If a small inspection robot rolls over, a guard on either side of its camera must meet the ground before the camera does. The deck's surface is the datum.

- Each guard stands in two sockets 89 mm apart, fore and aft. Their bore is 6.4 mm, from 1.5 mm above the deck to a floor 10.5 mm below it.
- An M4 screw comes up through each floor, which is 2 mm thick.
- The tilting camera head reaches 67 mm above the deck. Its side passes 5.5 mm from the plane of the socket axes.
- Load: 100 N sideways at the top, in mid-span.
- Scraping on joists and masonry, damp.
- A bent guard must be replaceable by itself.
- 300 a year, two per robot.

Stainless 304 rod of 6.35 mm fits the sockets, leaves 2.3 mm beside the camera head, and can be scraped without losing a coating. One U with two bends makes the whole guard.

The top's centreline is 78 mm above the deck, so its underside clears the head by about 8 mm. Going higher would only add to the bending. Each leg takes 50 N at 77 mm above its socket: 3,850 N mm on 25.1 mm³ is 153 MPa.

The legs run 10.5 mm below the deck to the socket floors. Their ends are tapped M4, 8 mm deep, and the drilled hole ends about 11 mm up. That is still inside the socket, so the full section meets the largest bending moment and the screw only holds the leg down.

The bends have a 13 mm centreline radius, twice the rod's diameter. With the lid lifted, two screws release a damaged bar.

The part in CadQuery (millimetres):

```python
"""Roll bar. It stands on z = 0, the socket floors, 10.5 mm below the deck's surface; x runs fore and aft."""

import math
import cadquery as cq

THREAD_PITCH = {3: 0.5, 4: 0.7, 6: 1}
DRILL_POINT = 118
BAR_D = 6.35
BAR_SPAN = 89
BAR_H = 78
BAR_BEND = 13
LEG_THREAD_L = 8
BAR_SINK = 10.5


def blind_hole(diameter, depth, thread, thread_depth):
    """A drilled hole from z = 0 up, with the drill's point, and its thread at the major diameter."""
    point = diameter / 2 / math.tan(math.radians(DRILL_POINT / 2))
    return (
        cq.Workplane("XZ")
        .polyline([
            (0, 0),
            (thread / 2, 0),
            (thread / 2, thread_depth),
            (diameter / 2, thread_depth),
            (diameter / 2, depth),
            (0, depth + point),
        ])
        .close()
        .revolve(360, (0, 0, 0), (0, 1, 0))
    )


def tapped_hole(thread, depth):
    pitch = THREAD_PITCH[thread]
    return blind_hole(thread - pitch, depth + 3 * pitch, thread, depth)


diameter = BAR_D
width = BAR_SPAN
height = BAR_H + BAR_SINK
bend = BAR_BEND

thread = tapped_hole(4, LEG_THREAD_L)
path = (
    cq.Workplane("XZ")
    .moveTo(-width / 2, 0)
    .lineTo(-width / 2, height - bend)
    .tangentArcPoint((bend, bend))
    .lineTo(width / 2 - bend, height)
    .tangentArcPoint((bend, -bend))
    .lineTo(width / 2, 0)
    .wire()
)
rod = cq.Workplane("XY").moveTo(-width / 2, 0).circle(diameter / 2).sweep(path.val())
for side in (-1, 1):
    rod = rod.cut(thread.translate((side * width / 2, 0, 0)))

result = rod
```
